The last pinion of a servo's gear train turns on a fixed, greased 1.5 mm pin between two brass bush faces at z = 0 and z = 11.2, and passes 0.28 N m at stall. It drives an aluminium wheel of 31 teeth, module 0.5, shifted inward by 0.4 module, at 10.0 mm centres and z = 0.5 to 6.3, and it is driven through a steel wheel with a 5.0 mm bore that must sit fast on it at z = 6.7 to 8.9. Above that, from z = 9.4 to 10.8, a neighbouring wheel comes within 1.32 mm of the pin's axis. Yearly need: 50,000.

The centres give 40 teeth in all, so this pinion has 9, shifted out by 0.4 module. Its teeth carry 0.28/0.00225 = 124 N and meet far more often than the wheel's, so I choose 16MnCr5, hobbed and case-hardened at the teeth.

To hold the driven wheel, the same teeth run on into its seat, ground down to 5.025 mm. In the 5.0 bore they grip like a knurl, and the full teeth, 5.75 across, form the shoulder. No key or separate spigot is needed.

Above the wheel only a 2.2 mm hub fits: it clears the neighbouring wheel by 0.22 mm and still has 0.34 mm of wall round the bore. A short hub of the same diameter at the other end keeps the teeth off the bush.

The bore is 1.52 mm, for 0.02 of play. At 11.0 mm long the pinion floats 0.2 between the bushes, and its teeth cover the output wheel's face.

The part in CadQuery (millimetres):

```python
"""Third pinion, drawn upside down: z = 0 is its upper end, at the brief's z = 11.1 in mid-float, and z runs down toward the lower bush."""

import cadquery as cq
from math import acos, cos, degrees, pi, radians, sin, tan

MODULE, COUNT, ANGLE = 0.5, 9, 20
SHIFT, TOPPING, PINION_LASH = 0.4, 0.15, 0.01  # topped pinions keep a tip land of 0.4 module
WHEEL_Z = (20.3, 22.5)
WHEEL_BORE, SPIGOT_GRIP = 5.0, 0.025  # reamed H7 or ground H6; the pinion's teeth, ground down to h6, grip in it as a knurl
HUB_D, THRUST_H = 2.2, 0.15  # only the plain hubs touch the bushes
SPIGOT_CHAMFER, GEAR_CHAMFER = 0.15, 0.1
PIN_D, PIN_L = 1.5, 13.8
PIN_PLAY = 0.02  # the quench bows the longest pinion's bore by half of it
PIN_END_PLAY = 0.2
GEAR_END_PLAY = 0.2
BUSH_L = 1.4
BUSH_HIGH = 24.8
BUSH_LOW = BUSH_HIGH + BUSH_L - PIN_END_PLAY - PIN_L
PINION_Z = (BUSH_LOW + BUSH_L + GEAR_END_PLAY / 2, BUSH_HIGH - GEAR_END_PLAY / 2)  # over the hubs


def polar(radius, angle):
    return radius * cos(radians(angle)), radius * sin(radians(angle))


def tip_d(topping):
    return MODULE * (COUNT + 2 + 2 * (SHIFT - topping))


def root_d():
    return MODULE * (COUNT - 2.5 + 2 * SHIFT)


def flank(tip):
    """Three points of a tooth's involute, as radius and half angle, from the root's rounding up to that diameter."""
    base = MODULE * COUNT * cos(radians(ANGLE))
    involute = lambda a: tan(a) - a
    at_base = (pi / 2 + 2 * SHIFT * tan(radians(ANGLE)) - PINION_LASH / MODULE) / COUNT + involute(radians(ANGLE))
    return [(d / 2, degrees(at_base - involute(acos(base / d)))) for d in (base, (base + tip) / 2, tip)]


def toothed():
    """The outline of a spur gear with one tooth on +X."""
    pitch = 360 / COUNT
    (foot, foot_half), (middle, middle_half), (crest, crest_half) = flank(tip_d(0))
    outline = cq.Workplane("XY").moveTo(*polar(foot, -foot_half))
    for k in range(COUNT):
        at = lambda r, a: polar(r, k * pitch + a)
        outline = (
            outline.threePointArc(at(middle, -middle_half), at(crest, -crest_half))
            .threePointArc(at(crest, 0), at(crest, crest_half))
            .threePointArc(at(middle, middle_half), at(foot, foot_half))
            .threePointArc(at(root_d() / 2, pitch / 2), at(foot, pitch - foot_half))
        )
    return outline.close()


(low, high), (wheel_low, wheel_high) = PINION_Z, WHEEL_Z
length, bore = high - low, (PIN_D + PIN_PLAY) / 2

hubs = cq.Workplane("XY").circle(HUB_D / 2).extrude(length)
spigot = (
    cq.Workplane("XY", origin=(0, 0, high - wheel_high))
    .circle((WHEEL_BORE + SPIGOT_GRIP) / 2)
    .extrude(wheel_high - wheel_low)
    .faces("<Z")
    .edges()
    .chamfer(SPIGOT_CHAMFER)
)
teeth = (
    cq.Workplane("XY", origin=(0, 0, high - wheel_low))
    .circle(tip_d(TOPPING) / 2)
    .extrude(wheel_low - low - THRUST_H)
    .faces(">Z")
    .edges()
    .chamfer(GEAR_CHAMFER)
)

part = (
    hubs.union(spigot)
    .union(teeth)
    .intersect(toothed().extrude(length))
    .cut(cq.Workplane("XY").circle(bore).extrude(length))
)
result = (
    part.edges("%CIRCLE")
    .filter(lambda e: abs(e.radius() - bore) < 1e-4)
    .chamfer(GEAR_CHAMFER)
)
```
